A claw that holds one side of a drone's parcel turns on this piece, through about 32° at each loading and release. Two plain bushes of 6 mm bore, centred 39 mm either side of the claw, carry it, and flat plates 85 mm apart close off both ends. The claw's hub is 12 mm wide with a 6 mm bore and a 2 mm cross hole at its middle; the two must turn together. In a hard landing the claw presses down with 80 N while its link pushes with 43 N level, in line with the cross hole. Rain reaches it. Production needs 400 a year.

The end plates already keep the piece in place, so it needs no grooves or heads. A plain tube 84.7 mm long leaves 0.3 mm of end play between them.

The outside is 5.96 mm, which runs freely in the 6 mm bushes. A 4.6 mm bore saves weight where the metal does little. Under 80 N the middle bends with 40 × 39 = 1,560 N mm, over 13.4 mm³, or about 116 MPa. The level 43 N acts where the cross hole weakens the tube to about 7 mm³, and gives about 120 MPa there. Together they reach √(116² + 120²) = 167 MPa. Stainless 303 bears that, cuts cleanly and doesn't rust in the bushes.

A 2 mm hole through the middle takes a pin that joins claw and shaft, so that wear falls on the bushes and not on the claw's bore.

Both ends are faced and chamfered by 0.3 mm alike, so it can go in either way round. The outside is then ground, as a smooth journal spares the plastic bushes.

The model, in OpenSCAD:

```openscad
// Gripper shaft. A tube that lies between the two end plates, drawn with its length along z and y up.

$fn = 96;

GRIP_SHAFT_D = 6;
GRIP_SHAFT_BORE = 4.6;
END_PLAY = 0.3;
GRIP_JOURNAL = GRIP_SHAFT_D - 0.04;
GUIDE_Y = 42.5;
TO_LEFT = [0, 90, 0];

// A solid of revolution about z from its (radius, z) corners.
module turned(profile) {
    rotate_extrude() polygon(profile);
}

r = GRIP_JOURNAL / 2;
bore = GRIP_SHAFT_BORE / 2;
half = GUIDE_Y - END_PLAY / 2;

difference() {
    turned([
        [bore, -half], [r - 0.3, -half], [r, 0.3 - half],
        [r, half - 0.3], [r - 0.3, half], [bore, half]
    ]);
    rotate(TO_LEFT) cylinder(r = 1, h = GRIP_SHAFT_D + 2, center = true);
}
```
